A battery tray rolls in and out of a vehicle on four ball bearings, one near each corner. This piece holds a bearing on the outside of the tray's wall. Distances are from the wall's outer face.

- Wall: 4 mm steel, with a hole countersunk on the inside for an M5 × 16 screw with thread lock. The inside must stay flush, because a battery stands there.
- Washer: 22 mm across, 2 mm thick, on the wall.
- Bearing: 6203, 17 × 40 × 12 mm, on the washer. Its inner ring is about 24 mm across at the rim; the outer ring must turn freely.
- The bay's wall is 20 mm away.
- Load: up to 130 N on one roller, if the tray stands on two.
- Dry, dusty; 480 a year.

One turned piece does two jobs: it is the bearing's seat and the screw's nut. Free-cutting steel suits it, since it is all turning but for one thread and two milled flats, and the load is small.

The seat is 17 mm across and 11.8 mm long, 0.2 mm shorter than the bearing. So the flange clamps the inner ring against the washer before the bush can touch it. The flange is 23 mm across, which stays on the inner ring's rim and off the seal and outer ring.

With a flange 2 mm thick, the piece ends 16 mm from the wall, 4 mm clear of the bay. The M5 thread runs right through; the screw reaches 9.8 mm into it, almost two diameters. The seat's leading edge has a 0.5 mm chamfer, to start it into the bearing.

The thread lock drags the bush along with the screw, and a plain round flange would give nothing to hold it by while the screw is driven or undone. So the flange has two flats, 19 mm apart and 13 mm long, for a spanner that lies against the bearing. They stay 1 mm outside the seat, and between them the flange keeps its full 23 mm to clamp the inner ring.

The model, in CadQuery:

```python
"""Roller bush. Seats a 6203 bearing as a tray roller, and is the nut of its screw; z = 0 under its flange."""

import cadquery as cq

B6203 = (17, 40, 12)
SPANNER = 19  # across the flange's two flats, which hold the bush against the drag of the thread lock

seat, end = B6203[0] / 2, 0.2 - B6203[2]
bush = (
    cq.Workplane("XZ")
    .polyline([(0, end), (seat - 0.5, end), (seat, end + 0.5), (seat, 0), (11.5, 0), (11.5, 1.5), (11, 2), (0, 2)])
    .close()
    .revolve(360, (0, 0, 0), (0, 1, 0))
    .intersect(cq.Workplane("XY").box(30, SPANNER, 30))  # the flats; the seat is narrower
    .faces(">Z")
    .workplane(origin=(0, 0, 2))
    .hole(5)
)

result = bush
```
